Design the right-hand wall of the extraction hood on a glue spraying machine. The hood stands on the cabinet's ledge and comes off as one unit. Datums: the cabinet's outer side, the ledge's top and the hood's front.

- M6 threads in the ledge: 15 mm in from the outer side, 100, 440 and 780 mm back. They are reached from inside the hood.
- The roof's top is 715 mm up. It curves down into the front with an 80 mm outer radius. The back panel's outer face is 930 mm back. Both butt against this wall's inner face.
- Two more parts are welded to the inner face. A channel post runs along the front edge, 40 mm deep and up to 602 mm high. The filter frame walls off the fan's chamber: its floor is 388 mm up, from 577 mm back to the back panel, and its front slopes from there up to the roof, 349 mm back.
- A flat cover lies on the outside, from 65 to 868 mm back and from 63 to 510 mm up. It has eight M4 screws 11 mm inside its edge, at the corners and mid-sides.
- Through the opening a fitter must reach a motor that travels 55 to 735 mm back and stands 133 to 334 mm up.
- Load: its share of the hood and a 4 kg roof fan. 150 a year.

One folded sheet does the job: an upright wall with a foot turned inwards. It is 1 mm DC01, cut by laser, bent once and welded to the roof, back panel, post and filter frame, then powder coated with them.

The wall is 930 mm long and 715 mm high. Its upper front corner is cut to the roof's 80 mm radius, so the seam follows the curve. The foot is 26 mm wide, with three 7 mm holes for the M6 screws. At 15 mm from the outer face the screw heads stay clear of the bend, and the play takes up welding error.

The window measures 755 × 288 mm, which leaves a lap under the cover of 135 mm at the top and 24 mm on the other sides. It spans the motor's full height and nearly all its travel, so a fitter can move the bridge to where he wants it. Its top is 375 mm up, 41 mm above the motor and 13 mm under the filter frame's floor, so the wall closes the side of the fan's chamber. With a 24 mm lap at the top too, the window would reach 98 mm above that floor, and there the frame's edge would end 1 mm short of the cover. Through this slot, some 390 mm long, the fan would draw a little glue mist past the filter. Eight 5.4 mm holes hold M4 clinch nuts, because the cover's screws can only be turned from outside.

The part in OpenSCAD (millimetres):

```openscad
// Right hood side, where it stands in the machine: the cabinet's outer side is x = 850, the hood's front y = 300, the ledge's top z = 975.

$fn = 96;

SKIN = 1;
BEND_R = 2;
CLINCH_4 = 5.4;  // hole
HALF = 850;
DEPTH = 1230;
LEDGE = 975;
COVER_LAP = 24;
HOOD_Y = 300;
ROOF = 1690;
BROW_R = 80;
HOOD_FOOT = 26;
HOOD_BOLTS = [for (y = [400, 740, 1080]) [HALF - 15, y]];
HOOD_COVER = [365, 1038, 1168, 1485];
HOOD_TOP_LAP = 135;  // the window ends 13 under the filter frame's floor, so that no mist passes the filter
eps = 0.01;

function corners(box, inset = 0) = [
    [box[0] + inset, box[1] + inset],
    [box[2] - inset, box[1] + inset],
    [box[2] - inset, box[3] - inset],
    [box[0] + inset, box[3] - inset]
];

// A cover's screws: at its corners and the middle of each side.
function rim_screws(box) =
    let (points = corners(box, 11))
    concat(points, [for (i = [0:3]) (points[i] + points[(i + 1) % 4]) / 2]);

function arc(c, r, from, to, steps = 24) =
    [for (i = [0:steps]) let (a = from + (to - from) * i / steps) c + r * [cos(a), sin(a)]];

// The section of the bent sheet: the foot and the upright side.
module folded() {
    c = [HALF - SKIN - BEND_R, LEDGE + SKIN + BEND_R];
    polygon(concat(
        [[HALF - HOOD_FOOT, LEDGE]],
        arc(c, BEND_R + SKIN, -90, 0),
        [[HALF, ROOF], [HALF - SKIN, ROOF]],
        arc(c, BEND_R, 0, -90),
        [[HALF - HOOD_FOOT, LEDGE + SKIN]]
    ));
}

// The opening behind a cover, and the holes for its clinch nuts.
module cover_window(box, top_lap = COVER_LAP) {
    window = [box[0] + COVER_LAP, box[1] + COVER_LAP, box[2] - COVER_LAP, box[3] - top_lap];
    offset(r = 3) offset(delta = -3) polygon(corners(window));
    for (p = rim_screws(box))
        translate(p) circle(d = CLINCH_4);
}

// The waste outside the rounded upper front corner.
module brow() {
    difference() {
        translate([HOOD_Y - 1, ROOF - BROW_R]) square(BROW_R + 1);
        translate([HOOD_Y + BROW_R, ROOF - BROW_R]) circle(BROW_R, $fn = 240);
    }
}

difference() {
    translate([0, DEPTH, 0])
        rotate([90, 0, 0])
            linear_extrude(DEPTH - HOOD_Y) folded();

    translate([HALF - SKIN - eps, 0, 0])
        rotate([90, 0, 90])
            linear_extrude(SKIN + 2 * eps) {
                brow();
                cover_window(HOOD_COVER, HOOD_TOP_LAP);
            }

    for (p = HOOD_BOLTS)
        translate([p[0], p[1], LEDGE - eps])
            cylinder(d = 7, h = SKIN + 2 * eps);
}
```
